This platform holds a film camera's quick-release shoe on a drone. Datum: the tilt axis; x aft, y right, z up.
- Shoe: underside at z 11.5, x -50 to 20, 38 mm wide, 4 thick, 45 degree flanks above a 0.8 mm land. It must lift out after moving 3 mm right.
- The camera screw's head, 12 mm wide and 3 high, hangs under the shoe at x -20. A slack shoe must not slide out.
- Separate jaw on the right, x -21 to -9, drawn in by an M4 x 16 screw at z 8 whose head seats at y 25. Its lower lip pulls up on a 45 degree face from y 17, z 4 to y 19, z 6.
- Four rubber spools at z 2.5: x -32, y ±23.5 and x 14.5, y ±37.5. Each needs a 9 mm hole in 4 mm of metal.
- Fixed clamps, y ±9.5, rise to about z 10 between x -1 and 8.
- Load 43 N, any direction. 150 a year.

At 150 a year, with a dovetail, ears and a thread all tied to one bed, I mill it from solid 6061-T6.

The bed is a 3 mm floor under the shoe. On the left stands a fixed lip with a 45 degree undercut that reaches 2.2 mm over the shoe. Moving the shoe 3 mm right frees it by 0.8 mm, so it lifts straight out. On the right, a short rail under the floor carries the bevel for the jaw. Jaw and bevel wedge shoe and floor together. The rail also gives the M4 screw 9 mm of thread.

Two windows pierce the floor. One, 18 x 21 mm, clears the fixed clamps as the cradle tilts. The other is a slot 13 mm wide in which the camera screw's head lies. It allows the 3 mm sideways move but stops the head fore and aft, so a slack shoe stays in.

Four ears hang down to the spools, with 1.5 mm of metal round each hole. The rear ones stand on outriggers.

The model, in CadQuery:

```python
"""Plate clamp. The quick release: a fixed dovetail lip on the left, and on the right a bevelled rail for the jaw. It hangs on the dampers by four ears."""

import cadquery as cq

TAP_DRILL = {3: 2.5, 4: 3.3}
BRACKET_T = 6
BRACKET_Y = 12.5
EYE_Z = 2.5
EYES = [(-32, EYE_Z), (14.5, EYE_Z)]
DAMPER_NECK = 9
DAMPER_LIP = 1.5
POST_FEET = (1.5, 15.5)
EAR_R = 6
EAR_T = 4
POST_Y, POST_SHANK = BRACKET_Y + BRACKET_T, EAR_T + 2 * DAMPER_LIP
EARS = [(x, POST_Y + foot + POST_SHANK / 2) for (x, _), foot in zip(EYES, POST_FEET)]  # x and y of their middles
SHOE_W = 38
SHOE_LAND = 0.8
SHOE_ENDS = (-50, 20)
TRAY_Z, TRAY_T, TRAY_TOP, LIP_GRIP = 8.5, 3, 15, 2.2  # the shoe's clamp
SHOE_Z = TRAY_Z + TRAY_T
FLANK = SHOE_W / 2 + SHOE_Z + SHOE_LAND  # y + z on the shoe's right flank
TRAY_WINDOW, HEAD_HOLE, SHOE_SHIFT = (-6, 12, 21), 13, 3  # from, to and width over the tube clamps; room for the camera screw
JAW_ENDS = (-21, -9)
JAW_SCREW_Z = 8
JAW_THREAD = 11.5
RAIL_Z, RAIL_W, RAIL_BEVEL = 4, 9, 2
TRIPOD_X = -20


def span(ends):
    """Middle and length of a (from, to) pair."""
    return (ends[0] + ends[1]) / 2, ends[1] - ends[0]


def blind_thread(d, depth):
    """The room of a tapped hole, from z = 0 up: the thread, and the tap drill's run beyond it."""
    core = TAP_DRILL[d] / 2
    return (
        cq.Workplane("XZ")
        .polyline([(0, 0), (d / 2, 0), (d / 2, depth), (core, depth), (core, depth + 1.5), (0, depth + 1.5 + 0.6 * core)])
        .close()
        .revolve(360, (0, 0, 0), (0, 1, 0))
    )


LIP_Y = SHOE_W / 2 - LIP_GRIP
JAW_X, JAW_L = span(JAW_ENDS)
TRAY_REACH = EARS[1][1] + EAR_T / 2
TRAY_H = TRAY_TOP - TRAY_Z


def tray():
    """A floor with an outrigger to each rear ear, and a bay for the jaw."""
    (a, b), (c, d) = ((x - EAR_R, x + EAR_R) for x, _ in EARS)
    front, rear = (y + EAR_T / 2 for _, y in EARS)
    outline = [(a, -front), (c, -front), (c, -rear), (d, -rear), (d, rear), (c, rear), (c, SHOE_W / 2), (b, SHOE_W / 2), (b, front), (a, front)]
    middle_z = TRAY_Z + TRAY_H / 2
    inner_corners = (
        cq.selectors.NearestToPointSelector((c, -front, middle_z))
        + cq.selectors.NearestToPointSelector((c, SHOE_W / 2, middle_z))
        + cq.selectors.NearestToPointSelector((b, SHOE_W / 2, middle_z))
    )
    return (
        cq.Workplane("XY", origin=(0, 0, TRAY_Z))
        .polyline(outline)
        .close()
        .extrude(TRAY_H)
        .edges(inner_corners)
        .fillet(4)
    )


def tray_windows():
    """One over the tube clamps; in the other lies the camera screw's head, so that a slack shoe can't slide out."""
    middle, length = span(TRAY_WINDOW[:2])
    tube_window = (
        cq.Workplane("XY", origin=(middle, 0, TRAY_Z))
        .rect(length, TRAY_WINDOW[2])
        .extrude(TRAY_H)
        .edges("|Z")
        .fillet(5)
    )
    head_window = (
        cq.Workplane("XY", origin=(TRIPOD_X, SHOE_SHIFT / 2, TRAY_Z))
        .slot2D(SHOE_SHIFT + HEAD_HOLE, HEAD_HOLE, 90)
        .extrude(TRAY_H)
    )
    return tube_window.union(head_window)


def ear(x, y):
    """An ear with its eye, hanging under the tray."""
    top = TRAY_Z - EYE_Z
    return (
        cq.Workplane("XZ", origin=(x, y, EYE_Z))
        .moveTo(-EAR_R, top)
        .lineTo(-EAR_R, 0)
        .threePointArc((0, -EAR_R), (EAR_R, 0))
        .lineTo(EAR_R, top)
        .close()
        .moveTo(0, 0)
        .circle(DAMPER_NECK / 2)
        .extrude(EAR_T / 2, both=True)
    )


side = SHOE_W / 2
shoe_room = (
    cq.Workplane("YZ")
    .polyline([(SHOE_Z - FLANK, SHOE_Z), (TRAY_REACH, SHOE_Z), (TRAY_REACH, TRAY_TOP), (-LIP_Y, TRAY_TOP), (-LIP_Y, FLANK - LIP_Y)])
    .close()
    .extrude(-SHOE_ENDS[0], both=True)
)
clamp = tray().cut(tray_windows()).cut(shoe_room)

for x, y in EARS:
    clamp = clamp.union(ear(x, y)).union(ear(x, -y))

rail = (
    cq.Workplane("YZ", origin=(JAW_ENDS[0], 0, 0))
    .polyline([(side - RAIL_W, RAIL_Z), (side - RAIL_BEVEL, RAIL_Z), (side, RAIL_Z + RAIL_BEVEL), (side, TRAY_Z), (side - RAIL_W, TRAY_Z)])
    .close()
    .extrude(JAW_L)
)
jaw_thread = (
    blind_thread(4, JAW_THREAD)
    .rotate((0, 0, 0), (1, 0, 0), 90)
    .translate((JAW_X, side, JAW_SCREW_Z))
)
clamp = clamp.union(rail).cut(jaw_thread)

result = clamp
```
